One of these sits on each end of a motor's stator, so we need 20,000 a year. It keeps eight coils off the steel and holds their end turns in place during winding. Heights are from the stack's end face, radii from the shaft axis.

The poles are 10 mm wide, at every 45°, between radius 28.5 mm and an octagonal yoke 73 mm across flats. Slot liners of 0.35 mm film stand 2 mm out of the slots and must not creep out. The coils' end turns lie between radius 29 and 36 mm and build up 5.8 mm.

At the rear end a 1.6 mm circuit board lies 10.5 mm above the stack. It has 1.8 mm holes at radius 37.6 mm, midway between the poles.

Room: outside radius 27 mm, inside an octagon 75.8 mm across flats, 14 mm high. The copper runs hot, on 80 V.

Eight coils need a floor, an outer wall and an inner guard each, and one moulding gives all of them. Glass-filled, flame-retardant PA6 stays stiff beside hot copper. The mould parts on the face that lies on the stack, and every wall has 1° of draft.

Bridges 2.5 mm thick cover the pole ends, with 1 mm radii so that the wire isn't bent over a sharp edge. With 5.8 mm of wire on top the coil ends at 8.3 mm, so wall and guards are 8.3 mm high. Both are 1.2 mm thick at the foot.

Posts in the eight corners do two jobs. Their undersides, at 2.3 mm, stop the liners with 0.3 mm to spare. Their tops, at 10.5 mm, carry the board, and 1.6 mm pegs enter its holes. The same part fits both ends; at the front the pegs stay empty.

The model, in CadQuery:

```python
"""Coil insulator. Wall, bridges and guards close round the liners' ends, which locate it."""

from math import cos, radians, sin, tan
import cadquery as cq

DRAFT = 1
POLES = 8
POLE_W = 10
SHOE_BACK = 28.5
YOKE_IN = 36.5
LINER_OUT = 2
INSULATOR_T, INSULATOR_WALL, INSULATOR_H, GUARD_W = 2.5, 1.2, 8.3, 19
POST_D, POST_AT, POST_FROM, POST_H = 4.2, 38.4, LINER_OUT + 0.3, 10.5
PEG_D = 1.6
PEG_AT = 37.6
PEG_H = 2.2


def polar(radius, angle):
    return radius * cos(radians(angle)), radius * sin(radians(angle))


HALF_SLOT = 180 / POLES
POSTS = [polar(POST_AT, HALF_SLOT * (2 * k + 1)) for k in range(POLES)]
PEGS = [polar(PEG_AT, HALF_SLOT * (2 * k + 1)) for k in range(POLES)]


def corners(flat):
    """Corners of the polygon whose flats face the poles at the given distance."""
    radius = flat / cos(radians(HALF_SLOT))
    return [polar(radius, HALF_SLOT * (2 * k + 1)) for k in range(POLES)]


outside = (
    cq.Workplane("XY")
    .polyline(corners(YOKE_IN + INSULATOR_WALL))
    .close()
    .extrude(INSULATOR_H, taper=DRAFT)
)
# widest at the top
inside = (
    cq.Workplane("XY")
    .polyline(corners(YOKE_IN + INSULATOR_H * tan(radians(DRAFT))))
    .close()
    .extrude(INSULATOR_H, taper=DRAFT)
    .mirror("XY")
    .translate((0, 0, INSULATOR_H))
)
guards = (
    cq.Workplane("XY")
    .polarArray(SHOE_BACK - INSULATOR_WALL / 2, 0, 360, POLES)
    .rect(INSULATOR_WALL, GUARD_W)
    .extrude(INSULATOR_H, taper=DRAFT)
)
bridge = (  # lies on a pole's end, rounded for the wire
    cq.Workplane("XY", origin=(SHOE_BACK - 0.5, 0, 0))
    .box(YOKE_IN - SHOE_BACK + 1, POLE_W, INSULATOR_T, centered=(False, True, False))
    .edges("|X and >Z")
    .fillet(1)
)
posts = (  # each post stops a liner and carries the ring board
    cq.Workplane("XY", origin=(0, 0, POST_FROM))
    .pushPoints(POSTS)
    .circle(POST_D / 2)
    .extrude(POST_H - POST_FROM, taper=DRAFT)
)
pegs = (
    cq.Workplane("XY", origin=(0, 0, POST_H))
    .pushPoints(PEGS)
    .circle(PEG_D / 2)
    .extrude(PEG_H, taper=DRAFT)
)

insulator = outside.cut(inside)
for k in range(POLES):
    insulator = insulator.union(bridge.rotate((0, 0, 0), (0, 0, 1), 360 / POLES * k))
insulator = insulator.union(guards).union(posts).union(pegs)

result = insulator
```
